We need the last gear of a toy's drive, which is also half of its overload clutch. It turns free on a 3 mm steel shaft; measure x along that shaft.

- Drive: a 9-tooth acetal pinion, module 0.5, 20°, shifted +0.35, its axis 10.5 mm away, with teeth from x = −2.4 to 2. The reduction is 33 to 9.
- Clutch: a dog fixed to the shaft has its face at x = −2.8, 10.5 mm across, with eight 45° ramps, 0.55 high, between radii 3.2 and 4.8.
- Spring: 4.6 mm outside, 0.6 wire, 5.4 mm long as fitted, its far end on a clip at x = 6.6. It pushes with 14 N.

The shaft runs at about 100 rpm. When a child holds the legs the clutch must slip at about 90 mN m, and the gear must stay in mesh as it backs off. Indoor use, light grease, 150,000 a year.

Slip at 90 mN m puts 90/8.25 = 11 N on the teeth. With a face of 2.8 mm and a form factor near 0.35, that is 11/(2.8 × 0.5 × 0.35) = 22 MPa, which PA6 carries. PA6 also runs well against an acetal pinion.

The gear is moulded in one piece with its eight ramps, so this half of the clutch needs no extra part. The toothed rim lies from x = −2.2 to 0.6. When it rides over the dog it moves at most 0.55 mm and still sits wholly within the pinion's width.

A hub 5 mm across and 0.6 high gives the spring its seat. The bore is 3.08 mm, to run free on the steel.

The mould fills through a small pip at 6.2 mm radius on the clutch side. There it lies outside the dog's rim and inside the tooth roots, so its scar touches nothing.

CAD program (build123d, mm):

```python
"""Output gear. It turns freely on the shaft, and backs away from the dog against the spring.
It is drawn along z, which runs the way of the shaft's +x: z = 0 is the toothed rim's clutch side, at x = -2.2 on the shaft."""

from math import acos, atan2, cos, degrees, hypot, pi, radians, sin, tan
from build123d import *

ADD = Mode.ADD
CUT = Mode.SUBTRACT
SIDE = Plane.YZ  # only the default plane of pad: this gear is drawn on XY


def polar(centre, radius, angle):
    return centre[0] + radius * cos(radians(angle)), centre[1] + radius * sin(radians(angle))


def bearing(start, end):
    return degrees(atan2(end[1] - start[1], end[0] - start[0]))


def span(start, end):
    return hypot(end[0] - start[0], end[1] - start[1])


DRAFT = 1
BOSS_DRAFT = 0.6
ON_STEEL = 0.08
MODULE, PINION_SHIFT, WHEEL_SHIFT, MOTOR_SHIFT, BACKLASH = 0.5, 0.35, -0.25, 0.25, 0.06
MOTOR_Z = 10
PINION_Z = 9
OUTPUT_Z = 33
OUTPUT_WIDE = 2.8
SHAFT_D = 3
DOG_TEETH = 8
DOG_HIGH = 0.6
DOG_RING = (3.2, 4.8)
CLUTCH_HUB = 5
OUTPUT_HUB = 0.6
GATE_PIP = 6.2  # the output gear is filled here, clear of its teeth and of the dog


def disc(at, d):
    return [(*at, d / 2)]


def belt(circles, inset=0):
    """The face inside a belt that runs anticlockwise round circles (a, b, radius), and behind those of negative radius."""
    circles = [(a, b, r - inset) for a, b, r in circles]
    if len(circles) == 1:
        return Face(Wire.make_circle(circles[0][2], Plane(origin=(*circles[0][:2], 0))))
    pairs = list(zip(circles, circles[1:] + circles[:1]))
    normals = [bearing(p, q) - degrees(acos((p[2] - q[2]) / span(p, q))) for p, q in pairs]
    edges = []
    for (p, q), come, go in zip(pairs, normals[-1:] + normals[:-1], normals):
        sweep = (go - come) % 360 if p[2] > 0 else -((come - go) % 360)
        edges.append(Edge.make_three_point_arc(*(polar(p, p[2], come + sweep * k / 2) for k in range(3))))
        edges.append(Edge.make_line(polar(p, p[2], go), polar(q, q[2], go)))
    return Face(Wire(edges))


def polygon(points):
    return Face(Wire.make_polygon(points))


def pad(circles, start, end, draft=DRAFT, inset=0, on=SIDE, mode=ADD):
    """A belt outline from one height to another, narrowing by its draft on the way."""
    base = on.offset(start) * belt(circles, inset)
    if not draft:
        return extrude(base, end - start, dir=on.z_dir, mode=mode)
    return loft([base, on.offset(end) * belt(circles, inset + abs(end - start) * tan(radians(draft)))], ruled=True, mode=mode)


def turned(profile, place=Location(), mode=ADD):
    """A profile of (radius, height), or a face drawn so, revolved about the z of a place."""
    face = profile if isinstance(profile, Face) else polygon(profile)
    return revolve(place * (Plane.XZ * face), Axis(place.position, Plane(place).z_dir), mode=mode)


def teeth(count, shift):
    """A wheel's face with involute teeth of 20 degrees, one of them on +x."""
    pitch = MODULE * count / 2
    base, root, tip = pitch * cos(radians(20)), pitch + MODULE * (shift - 1.25), pitch + MODULE * (shift + (0.85 if shift > 0 else 1))
    involute = lambda r: tan(acos(base / r)) - acos(base / r)
    half = lambda r: degrees((MODULE * (pi / 2 + 2 * shift * tan(radians(20))) - BACKLASH) / (2 * pitch) + involute(pitch) - involute(max(r, base)))
    low, edges = max(base, root + 0.05), []
    for k in range(count):
        at = lambda r, way, tooth=k: polar((0, 0), r, 360 * tooth / count + way * half(r))
        for way in (-1, 1):
            edges.append(Edge.make_three_point_arc(*(at(r, way) for r in (low, (low + tip) / 2, tip))))
            edges.append(Edge.make_line(at(root, way), at(low, way)))
        edges += [Edge.make_line(at(tip, -1), at(tip, 1)), Edge.make_line(at(root, 1), at(root, -1, k + 1))]
    return Face(Wire(edges))


def toothed(count, start, end):
    shift = {MOTOR_Z: MOTOR_SHIFT, PINION_Z: PINION_SHIFT}.get(count, WHEEL_SHIFT)
    return extrude(Plane.XY.offset(start) * teeth(count, shift), end - start, dir=(0, 0, 1))


def bore(d, start, end):
    """A through hole with a lead-in at each end."""
    r = d / 2
    return turned([(0, start), (r + 0.15, start), (r, start + 0.3), (r, end - 0.3), (r + 0.15, end), (0, end)], mode=CUT)


def clutch_teeth(face, way, turn):
    """A ring of 45 degree ramps on a face. Under the spring's 14 to 17 N they ride over their mates at about 90 mN m."""
    ends = []
    for r in DOG_RING:
        middle, ramp = r * tan(pi / DOG_TEETH / 2) - 0.03, DOG_HIGH * r / sum(DOG_RING)
        tip = face + way * (DOG_HIGH - 0.05)
        ends.append(Plane.YZ.offset(r) * polygon([(-middle - ramp, face), (middle + ramp, face), (middle - ramp, tip), (ramp - middle, tip)]))
    with BuildPart() as ramp:
        loft(ends, ruled=True)
    with PolarLocations(0, DOG_TEETH, turn):
        add(ramp.part)


top = OUTPUT_WIDE + OUTPUT_HUB
with BuildPart() as gear:
    toothed(OUTPUT_Z, 0, OUTPUT_WIDE)
    pad(disc((0, 0), CLUTCH_HUB), OUTPUT_WIDE, top, BOSS_DRAFT, on=Plane.XY)
    clutch_teeth(0, -1, 0)
    pad(disc((GATE_PIP, 0), 1.6), 0, 0.05 - DOG_HIGH, on=Plane.XY)
    bore(SHAFT_D + ON_STEEL, 0, top)

result = gear.part
```
